Cooling air enters a spraying drone through an opening in its plastic nose hood. The opening needs a screen.

- Opening: 64 × 27 mm, corner radius 5 mm, in a 2 mm wall. The inside of the wall is flat for 3 mm all round it.
- The screen goes on from inside and must not stand out of the hood.
- A radio behind it gives off 8 W and has its own small fan. Air may warm by 10 °C, and should pass the screen at less than 2 m/s.
- Keep out straw, stones and anything thicker than 3 mm.
- Sun, dust, crop chemicals and a daily hose-down.
- 3,000 a year.

Taking 8 W away with a 10 °C rise needs about 0.66 L/s of air. Below 2 m/s that asks for at least 330 mm² of opening, in gaps narrower than 3 mm.

The grille is a flat plate with 36 slots, twelve across and three high, each 2.4 × 5.6 mm at the face. They give 484 mm², so the air passes at 1.4 m/s. Bars of 2.2 mm between the slots and 2 mm between the rows are about as thick as the plate, which helps the mould to fill evenly.

The plate measures 68 × 31 × 2 mm. It overlaps the opening by 2 mm all round, enough for a line of glue, and stays within the flat part of the wall. ASA withstands sunlight. Injection moulding forms all the slots at once, straight through, with no slides. Without draft the plate would grip the 36 cores as it shrinks, so slots and rim have 1° a side. Both are widest at the back, where the cores stand: each slot widens from 2.4 mm at the face to 2.47 mm there, still under 3 mm, and the bars thin by as much.

The part in build123d (millimetres):

```python
"""Grille. Drawn flat, its face toward +z."""

import math
from build123d import *

CUT = Mode.SUBTRACT
DRAFT = 1  # degrees a side
WINDOW_X = 32
WINDOW_HIGH = 27


def outline(points, plane=Plane.XY):
    """A flat face through corners (x, y) or (x, y, radius)."""
    corners, turns = [Vector(p[0], p[1]) for p in points], []
    for k, p in enumerate(points):
        here = corners[k]
        back, on = (corners[k - 1] - here).normalized(), (corners[(k + 1) % len(points)] - here).normalized()
        radius, half = p[2] if len(p) > 2 else 0, math.radians(back.get_angle(on)) / 2
        reach = radius / math.tan(half)
        turns.append((here + back * reach, here + (back + on).normalized() * (radius / math.sin(half) - radius), here + on * reach) if radius else (here,))
    edges = []
    for turn, following in zip(turns, turns[1:] + turns[:1]):
        if len(turn) > 1:
            edges.append(Edge.make_three_point_arc(*turn))
        if (following[0] - turn[-1]).length > 1e-5:
            edges.append(Edge.make_line(turn[-1], following[0]))
    face = Face(Wire(edges))
    return plane * (face if face.normal_at().Z > 0 else -face)


def box(x0, x1, y0, y1, radius=0):
    return [(x0, y0, radius), (x1, y0, radius), (x1, y1, radius), (x0, y1, radius)]


def inset(points, by):
    """The same corners with every side moved inward."""
    corners = [Vector(p[0], p[1]) for p in points]
    turn = math.copysign(1, sum(a.cross(b).Z for a, b in zip(corners, corners[1:] + corners[:1])))
    moved = []
    for k, p in enumerate(points):
        a, b = (corners[k] - corners[k - 1]).normalized(), (corners[(k + 1) % len(points)] - corners[k]).normalized()
        to = corners[k] + Vector(-a.Y - b.Y, a.X + b.X) * (turn * by / (1 + a.dot(b)))
        radius = max(p[2] - math.copysign(1, a.cross(b).Z * turn) * by, 0.4) if len(p) > 2 and p[2] else 0
        moved.append((to.X, to.Y, radius))
    return moved


def drafted(points, start, end, draft=DRAFT, plane=Plane.XY):
    """Two sections for a loft that has its full size at start and tapers toward end (it widens if draft is negative)."""
    return [outline(points, plane.offset(start)), outline(inset(points, abs(end - start) * math.tan(math.radians(draft))), plane.offset(end))]


with BuildPart() as grille:
    # Rim and slots are widest at the back, where the mould's cores stand
    loft(drafted(box(-WINDOW_X - 2, WINDOW_X + 2, -WINDOW_HIGH / 2 - 2, WINDOW_HIGH / 2 + 2, 6), -2, 0))
    for x, y in [(4.6 * (i - 5.5), 7.6 * j) for i in range(12) for j in (-1, 0, 1)]:
        loft(drafted(box(x - 1.2, x + 1.2, y - 2.8, y + 2.8), 0, -2, -DRAFT), mode=CUT)

result = grille.part
```
